In a robot's forearm a motor pinion drives the input of a hollow strain wave reducer through this gear. Distances run backwards along the axis from the reducer's input face, in mm.

- Pinion: 40 teeth, module 1.5, 20°, at 78 centre distance, with its teeth from 61.5 to 76.5.
- Reducer input: a spigot 76 across, and six M4 threads on a 67 circle. The screws are put in from behind.
- A bearing 60 × 78 × 10 sits from 64 to 74. Its inner ring stands still on a fixed spigot.
- A tube 55.3 across passes through the middle.
- The housing's bore round the teeth is 108.
- 6 N m at peak, up to 3,580 rpm, in grease.
- 800 a year.

The centre distance fixes the teeth: 2 × 78 / 1.5 − 40 = 64. They are 14 mm wide and 99 mm over the tips, inside the 108 mm bore.

The bearing sits directly under the teeth, so the tooth force doesn't tilt the reducer's input. Between tooth root and bearing seat 7 mm of metal remains. The outer ring turns with the gear, so its seat is 0.015 mm tight.

From there a tube reaches forward to the reducer, 80 mm outside and 75 mm inside. Its 2.5 mm wall is ample for 6 N m and keeps the inertia low. The M4 heads measure 74 mm over their circle and just pass the bore to the 6 mm web. A 3 mm lip centres the gear on the spigot.

It is turned from 42CrMo4 tube and hobbed, and the teeth are hardened for 3,580 rpm. Pilot and bearing seat are ground. The teeth are cut 0.08 mm thin for backlash, and the reducer that follows divides this play.

CAD program (CadQuery, mm):

```python
"""Roll gear. z runs forward from the rear face of the teeth; the reducer's input face is at z = 76."""

import math
import cadquery as cq

LEAD = 0.5  # lead-in chamfer of seats and spigots
BACKLASH = 0.08  # comes off the teeth of a gear that has a reducer after it
CLEAR = {3: 3.4, 4: 4.5, 5: 5.5, 6: 6.6, 8: 9, 10: 11, 12: 13.5, 16: 18}


def polar(r, angle):
    return r * math.cos(math.radians(angle)), r * math.sin(math.radians(angle))


ROLL_IN = 184
ROLL_BORE = 57
ROLL_IN_D = 76
ROLL_IN_CIRCLE = 67
ROLL_MODULE = 1.5
ROLL_TEETH = 64
ROLL_FACE = 14
ROLL_GEAR_X = 108
GEAR_BEARING = (60, 78, 10)
GEAR_BEARING_X = 110


def stepped(start, steps, inside=False, chamfer=LEAD):
    """Points (d, z) along steps (d, to z) of a turned face, each outer corner chamfered."""
    s, points, z = -1 if inside else 1, [], start
    for k, (d, end) in enumerate(steps):
        before = min(chamfer, s * (d - steps[k - 1][0]) / 2) if k else chamfer
        after = min(chamfer, s * (d - steps[k + 1][0]) / 2) if k + 1 < len(steps) else chamfer
        points += [(d - 2 * s * before, z), (d, z + before)] if before > 0 else [(d, z)]
        points += [(d, end - after), (d - 2 * s * after, end)] if after > 0 else [(d, end)]
        z = end
    return points


def tooth_gaps(module, teeth, width, backlash=BACKLASH):
    """What the hob takes off a blank: 20 degree involute teeth, one of them on +x."""
    pitch, alpha = module * teeth / 2, math.radians(20)
    base, root, tip = pitch * math.cos(alpha), pitch - 1.25 * module, pitch + 1.1 * module

    def flank(r, k, s):
        a = math.acos(base / r)
        half = (math.pi * module / 2 - backlash) / (2 * pitch) + math.tan(alpha) - alpha - math.tan(a) + a
        return polar(r, 360 * k / teeth + s * math.degrees(half))

    outline = cq.Workplane("XY").moveTo(*flank(root, 0, -1))
    for k in range(teeth):
        if k:
            outline = outline.lineTo(*flank(root, k, -1))
        outline = (
            outline.threePointArc(flank(pitch, k, -1), flank(tip, k, -1))
            .lineTo(*flank(tip, k, 1))
            .threePointArc(flank(pitch, k, 1), flank(root, k, 1))
        )
    return outline.close().moveTo(0, 0).circle(tip + 2).extrude(width)


ROLL_GEAR_L, ROLL_WEB = ROLL_IN - ROLL_GEAR_X, 6
GEAR_BEARING_SEAT = GEAR_BEARING[1] - 0.015  # M7: this ring turns

outside = stepped(0, [(ROLL_MODULE * (ROLL_TEETH + 2), ROLL_FACE), (80, ROLL_GEAR_L + 3)])
inside = stepped(
    0,
    [
        (GEAR_BEARING_SEAT, GEAR_BEARING_X + GEAR_BEARING[2] - ROLL_GEAR_X),
        (75, ROLL_GEAR_L - ROLL_WEB),
        (ROLL_BORE + 1, ROLL_GEAR_L),
        (ROLL_IN_D, ROLL_GEAR_L + 3),
    ],
    True,
    0.3,
)

gear = (
    cq.Workplane("XZ")
    .polyline([(d / 2, z) for d, z in outside + inside[::-1]])
    .close()
    .revolve(360, (0, 0, 0), (0, 1, 0))
    .cut(tooth_gaps(ROLL_MODULE, ROLL_TEETH, ROLL_FACE))
)

# screws
gear = (
    gear.copyWorkplane(cq.Workplane("XY", origin=(0, 0, ROLL_GEAR_L)))
    .polarArray(ROLL_IN_CIRCLE / 2, 30, 360, 6)
    .hole(CLEAR[4], ROLL_WEB + 1)
)

result = gear
```
